- Hinge pin for the foot pedal of an air valve.
- Bracket: two cheeks with 6 mm reamed holes, 36.4 mm apart and 43.3 mm over their outer faces at the pin; the outer faces lean in by 1° each toward the top.
- Pedal: 35.2 mm wide at the pin, 6 mm reamed bore, sides about 3.2 mm thick, between the cheeks.
- Swing 12°, up to 50 times a minute, greased.
- Worst load: 1,350 N across the pin, shared by both cheeks.
- Must come out with hand tools when the seals are changed.
- Dust, oil and damp on a workshop floor; 3,000 a year.

Damp and regular removal suit a stainless pin, and 303 turns well. It is turned in one holding against the tailstock, then the head is faced.

The shank is 5.95 mm, a running fit in the 6 mm holes. Each cheek takes 675 N over 27.8 mm², or 24 MPa in shear. Bending between the middles of the pedal's side and the cheek, about 3.9 mm apart, gives 675 × 3.9 / 20.7 = 127 MPa.

A 9.5 mm head on a 7.5 mm neck stops the pin on one side. On the other, a groove 4 mm across and 0.75 mm wide takes a standard E-clip, which a screwdriver removes. The groove starts 44.1 mm from the neck, so the pin keeps about 0.6 mm of end play over the leaning cheeks. Beyond it 2 mm of shank backs the clip. Both ends are chamfered 0.5 mm.

The part in CadQuery (millimetres):

```python
"""Pivot pin."""

import cadquery as cq

EDGE = 0.5
PIN_D, PIN_HEAD_D, PIN_HEAD_T, PIN_NECK_D, PIN_NECK_L = 5.95, 9.5, 1.8, 7.5, 1.5
PIN_GRIP = 44.1
PIN_END = 2
CLIP_D = 4
CLIP_GROOVE = 0.75

pin = (
    cq.Workplane("XY", origin=(0, 0, -PIN_NECK_L - PIN_HEAD_T))
    .circle(PIN_HEAD_D / 2)
    .extrude(PIN_HEAD_T)
    .faces(">Z")
    .workplane()
    .circle(PIN_NECK_D / 2)
    .extrude(PIN_NECK_L)
    .faces(">Z")
    .workplane()
    .circle(PIN_D / 2)
    .extrude(PIN_GRIP + CLIP_GROOVE + PIN_END)
    .faces("<Z or >Z")
    .edges()
    .chamfer(EDGE)
)
groove = (
    cq.Workplane("XY", origin=(0, 0, PIN_GRIP))
    .circle(PIN_D)
    .circle(CLIP_D / 2)
    .extrude(CLIP_GROOVE)
)

result = pin.cut(groove)
```
